Design the conductor of a small two-pole induction rotor. It carries the induced current along the core and closes the circuit at both ends.

The laminated core is 45 mm long with a 20 mm bore, and is skimmed to 59.4 mm diameter once this part is in. It has 18 closed slots, twisted 15° over the length. Each is drop-shaped: a 2.5 mm radius centred 26.3 mm from the axis, joined by straight flanks to a 1.4 mm radius centred at 20 mm.

Beyond the core's faces, the stator's winding leaves 30.5 mm radius free, and a 22 mm shaft collar runs through on one side. Axially there is 30 mm. On 60 Hz the motor must give 250 W at 3,450 rpm, with about 0.55 T peak in its air gap. Peak torque is 4 N m, and the rotor is balanced afterwards. Yearly quantity: 10,000.

Twisted, closed slots can't take ready-made bars, so the cage is die cast through the stack in one shot, bars and both end rings together. The metal locks itself in the slots.

Each bar fills its slot, about 37 mm². With 18 bars and two poles a ring carries 1 / (2 sin 10°) = 2.9 times a bar's current. The rings run from 17 to 29.2 mm radius and are 6 mm high, about 70 mm², so they work at half as much again the bars' current density. I accept that for a short, light rotor.

The outer edge stays 0.5 mm inside the finished core, so the skimming tool cuts only at the core. Both ring sides have draft to leave the die.

A380 fills the thin slots well but conducts much less than pure aluminium. It has about 25% of copper's conductivity, against 60%, so in A380 a bar with its share of both rings has 0.215 mΩ. At a slip s each bar sees 0.28 s volts peak, the 18 bars draw 3,280 s watts across the air gap, and 250 W at the shaft takes 8% slip. The motor would run at about 3,300 rpm, not 3,450, with twice the rotor heat.

So I cast the cage in 99.7% rotor aluminium, the usual metal for such rotors. A bar with its share of both rings then has 0.09 mΩ cold and about 0.12 mΩ at 100 °C, and the 18 bars draw 7,840 s and 5,880 s watts. 250 W at the shaft takes 3.3% slip cold and 4.4% hot, which is about 3,480 and 3,440 rpm: the motor passes 3,450 as it warms. The motor's speed under load must be tested.

The part in CadQuery (millimetres):

```python
"""Rotor cage, die cast in 99.7% rotor aluminium."""

import cadquery as cq

CORE_L = 45
BARS, SKEW, BAR_OUT, BAR_IN = 18, 15, (26.3, 2.5), (20, 1.4)
RING_IN, RING_OUT, RING_H = 17, 29.2, 6


def rotor_bar():
    """A drop-shaped bar, skewed by one stator slot."""
    (x1, r1), (x0, r0) = BAR_OUT, BAR_IN
    return (
        cq.Workplane("XY")
        .moveTo(x1, -r1)
        .threePointArc((x1 + r1, 0), (x1, r1))
        .lineTo(x0, r0)
        .threePointArc((x0 - r0, 0), (x0, -r0))
        .close()
        .twistExtrude(CORE_L, SKEW)
    )


def end_rings():
    ring = (
        cq.Workplane("XZ")
        .polyline([(RING_IN, 0), (RING_IN + 0.6, -RING_H), (RING_OUT - 0.4, -RING_H), (RING_OUT, 0)])
        .close()
        .revolve(360, (0, 0, 0), (0, 1, 0))
        .faces("<Z")
        .edges()
        .fillet(1)
    )
    return ring.mirror("XY", (0, 0, CORE_L / 2), union=True)


bar = rotor_bar().val()
bars = cq.Workplane("XY").polarArray(0, 0, 360, BARS).eachpoint(lambda loc: bar.moved(loc))

result = end_rings().union(bars)
```
